A 19-inch switch lies in a sheet tray and is screwed by its ears to the tray's front; this part is the left-hand post for those ears. Measure from the tray's centre line to the left, up from its underside, and back from the front face. The tray is 537 wide and 44.7 high; its walls start 2 mm back, and an 11 mm flange turns inward along their tops from 4 mm back. The ear's M5 screws come at 248.95, at heights 9.5, 25.4 and 41.3. The switch's body reaches out to 241.4. A spring latch passes through the front at 260 to 268.5, between heights 11 and 24. The rack leaves 269.5 sideways and 48 in height, but only 46.8 from 16 mm back wherever a rail lies above. The tray bears the switch's weight, so only cable pulls of about 50 N come here. Yearly need: 500, for indoor use.

An angle of 2 mm galvanised sheet is enough: a front plate for the ear and one flange to fasten it to the tray. It is laser cut, bent once and tumbled, because hands pass it.

The plate runs from 242.25, just clear of the switch's body, to the tray's outer side at 268.5. Near the screws it rises to 46.8; at the height of the tray's wall, less than half a millimetre would be left over the top hole. The three holes are 6 mm, with flat room behind for M5 weld nuts.

The flange is 10 wide and reaches 20 mm back over the tray's own flange. They overlap by 8.5 x 16 mm, enough for a spot weld. But the flange's top lies at 46.7, only 0.1 mm below a rail, and folded sheet scatters by more than that, so the tray may jam there. The flange must be shortened to end 15 mm back, ahead of the rail; the 8.5 x 11 mm that then overlap still take the weld. A slit as wide as the sheet is thick parts the flange from the taller ear, so the bend doesn't tear it. A notch from 10.5 to 24.5 high, open at the side, lets the latch through.

CAD program (FreeCAD, mm):

```python
"""Left bracket."""

import math

import FreeCAD as App
import Part
from FreeCAD import Vector

SHEET = 2
OU = 48
LIP = 20
TRAY_W = 537
TRAY_H = OU - 3.3
SWITCH_X, EIA_HOLES, EIA_Z = -16.4, 465.1, [9.5 + 15.875 * i for i in range(3)]  # 19-inch 1U
EAR_EDGE, EAR_HIGH, EAR_TOP = 6.7, 46.8, 10
LEAF = 0.6
LEAF_R = 2.4
LATCH_Z = 11
LATCH_W = 10

x, hole, top = TRAY_W / 2, EIA_HOLES / 2 - SWITCH_X, TRAY_H + SHEET
flange, shoulder = x - 2.5 - EAR_TOP, TRAY_H - SHEET

ear = Part.makeBox(
    flange - SHEET - hole + EAR_EDGE, SHEET, EAR_HIGH - 0.5, Vector(hole - EAR_EDGE, 0, 0.5)
)
ear = ear.makeFillet(2, [e for e in ear.Edges if abs(e.tangentAt(e.FirstParameter).y) > 0.99])
plate = Part.makeBox(x - hole, SHEET, shoulder - 0.5, Vector(hole, 0, 0.5))


# lies on the tray's flange
def bend(radius):
    """Point halfway round the lip's bend."""
    d = radius * math.sqrt(0.5)
    return Vector(flange, 2 * SHEET - d, shoulder + d)


p = [
    Vector(flange, y, z)
    for y, z in [
        (LIP, top),
        (2 * SHEET, top),
        (0, shoulder),
        (0, shoulder - 1),
        (SHEET, shoulder - 1),
        (SHEET, shoulder),
        (2 * SHEET, top - SHEET),
        (LIP, top - SHEET),
    ]
]
profile = Part.Wire(
    [
        Part.LineSegment(p[0], p[1]).toShape(),
        Part.Arc(p[1], bend(2 * SHEET), p[2]).toShape(),
        Part.LineSegment(p[2], p[3]).toShape(),
        Part.LineSegment(p[3], p[4]).toShape(),
        Part.LineSegment(p[4], p[5]).toShape(),
        Part.Arc(p[5], bend(SHEET), p[6]).toShape(),
        Part.LineSegment(p[6], p[7]).toShape(),
        Part.LineSegment(p[7], p[0]).toShape(),
    ]
)
lip = Part.Face(profile).extrude(Vector(EAR_TOP, 0, 0))

latch = Part.makeBox(
    8.5, SHEET, LATCH_W + LEAF_R + LEAF + 1, Vector(x - 8.5, 0, LATCH_Z - 0.5)
)

# 19-inch rack; M5 nuts behind
holes = [Part.makeCylinder(6 / 2, SHEET, Vector(hole, 0, z), Vector(0, 1, 0)) for z in EIA_Z]

bracket = ear.multiFuse([plate, lip]).cut([latch] + holes).removeSplitter()

result = bracket.mirror(Vector(0, 0, 0), Vector(1, 0, 0))
Part.show(result)
```
